- Job: fixed axle of a track roller on a small tracked robot. It clamps the bearings' inner rings to a carrier plate.
- Datum: outer face of the outer bearing, measured inward. Bearing 0 to 8 mm, spacer to 49, second bearing to 59, collar to 82.5, carrier to 90.5, washer to 93, then an M12 locknut 14.4 high.
- Both bearings have a 12 mm bore; spacer, collar and carrier have 12.1 mm holes.
- Outside the datum the hub is 5.5 mm deep, with an eye 15.6 mm across. Nothing may stand out of it. The inner ring there is 17.1 mm outside.
- Spacer and collar are aluminium, so the nut gets only 25 N m. It is tightened from the carrier side.
- Load: 600 N across the axle at 30 mm, the whole robot on one roller.
- Wet, with fertiliser and grit.
- 400 a year.

The load acts 52.5 mm from the carrier's face, so the moment there is 31.5 N m. If the clamped sleeves gave no help, an 11.98 mm shank would see 31.5 / 0.169 = 186 MPa. C45 carries that without heat treatment, and zinc plating protects it.

It is turned in one piece with its head. The head is 15 mm across, so it presses on the inner ring only and stands clear in the 15.6 mm eye. It is 5.5 mm long and ends flush with the hub.

No spanner can reach that sunken round head. The tip therefore has a 5 mm hexagon socket, 4.5 mm deep, and a key holds the axle while the nut goes on around it. Below the head the shank is 108.5 mm long. The stack and nut take 107.4, so the tip comes out 1.1 mm beyond the nut's locking ring. A 1.2 mm chamfer leads the tip through the bearings.

The last 21 mm of the shank carry an M12 thread for the nut, which the program draws plain. It starts 87.5 mm from the datum, 5.5 mm before the nut, and leaves the shank full at the carrier's face, where the moment was taken.

CAD program (CadQuery, mm):

```python
"""Roller axle."""

import math
import cadquery as cq

HUB_L = 69.5
BEARING_ID = 12
BEARING_W = 8
BEARING_ZS = (5, 56)
ROLLER_HEAD_D = 15
ROLLER_AXLE_L = 114
ROLLER_SOCKET = 5
SOCKET_DEPTH, SOCKET_PILOT = 4.5, 5.5
BREAK, SLIP = 0.5, 0.02  # chamfer of turned edges; a shaft's play in a bearing ring or hub

AXLE_HEAD = HUB_L - BEARING_ZS[1] - BEARING_W


def make_roller_axle():
    """z = 0 is the head's face. A key in its tip holds it while the nut is tightened, to 25 N m only, since spacer and collar are of aluminium."""
    h, r, c = ROLLER_HEAD_D / 2, (BEARING_ID - SLIP) / 2, BREAK
    axle = (
        cq.Workplane("XZ")
        .polyline([
            (0, 0),
            (h - c, 0),
            (h, -c),
            (h, -AXLE_HEAD),
            (r, -AXLE_HEAD),
            (r, 1.2 - ROLLER_AXLE_L),
            (r - 1.2, -ROLLER_AXLE_L),
            (0, -ROLLER_AXLE_L),
        ])
        .close()
        .revolve(360, (0, 0), (0, 1))
    )
    tip = cq.Workplane("XY", origin=(0, 0, -ROLLER_AXLE_L))
    hex_socket = tip.polygon(6, ROLLER_SOCKET / math.cos(math.pi / 6)).extrude(SOCKET_DEPTH)
    pilot = tip.circle(ROLLER_SOCKET / 2).extrude(SOCKET_PILOT)
    return axle.cut(hex_socket).cut(pilot)


result = make_roller_axle()
```
